The upper ends of six 254 nm tubes reach into a robot's plastic head. This part surrounds them, so that their light does not reach the shell, the screen or the cables.

- It fills the height between two flat aluminium plates, 70 mm apart.
- The lower plate has notches for the tubes that reach 121 mm from the axis; all of them must lie inside.
- Four hexagonal posts, 7 mm across flats, join the plates at 118 mm radius. Their corners reach 122 mm.
- Outside, plastic lugs begin at 125.5 mm radius.
- The upper plate has a radius of 124.5 mm.
- No load, but transport shakes it.
- It must not glow with reflected light or turn brittle over the robot's life.
- One per robot: 300 a year.

Between the posts' corners at 122 mm and the lugs at 125.5 mm there are 3.5 mm, so the wall must be thin and true. A strip of 1 mm 5052 aluminium, rolled to a hoop of 123.5 mm outside radius, leaves about 0.5 mm to the posts and 2 mm to the lugs. Metal is opaque even at 1 mm and does not age in this light.

The posts centre the hoop, and the two plates shut it in at its full 70 mm height. It therefore needs no screws, tabs or holes, each of which would be a gap for light. For the same reason the joint is welded shut instead of lapped.

The inside would otherwise act as a mirror and send light out through every small gap. Matt black anodising absorbs much of it and, unlike paint, has no binder that the lamps could break down. The usual organic black dye would bleach in this light, though, so the anodising must be coloured electrolytically, with tin salts.

The part in build123d (millimetres):

```python
"""Lamp shroud. A black hoop that the four posts centre. With the plates below and above it, it keeps the tubes' light from the head's plastics, leads and screen. z = 0 is the lower plate's top."""

from build123d import *

WALL = 3  # of all covers, and of the lower plate
COLLAR_TOP = 433
TUBE_L = 893.4
HOLDER_H = 16.8
COLUMN_Z = COLLAR_TOP - 2 * WALL
COLUMN_L = TUBE_L + 2 * HOLDER_H
HEAD_Z = 1299
SHROUD_R, SHROUD_T = 123.5, 1  # round the tubes' ends, from the lower plate to the upper
RING_ARC = 359.9  # the small gap stands for the welded butt joint
TOP_PLATE_T = 6
COLUMN_TOP = COLUMN_Z + COLUMN_L
FRAME_LIFT = 12
FRAME_Z = COLUMN_TOP + TOP_PLATE_T + FRAME_LIFT

with BuildPart() as shroud:
    with BuildSketch(Plane.XZ):
        with Locations((SHROUD_R, 0)):
            Rectangle(SHROUD_T, FRAME_Z - HEAD_Z - WALL, align=(Align.MAX, Align.MIN))
    revolve(axis=Axis.Z, revolution_arc=RING_ARC)

result = shroud.part
```
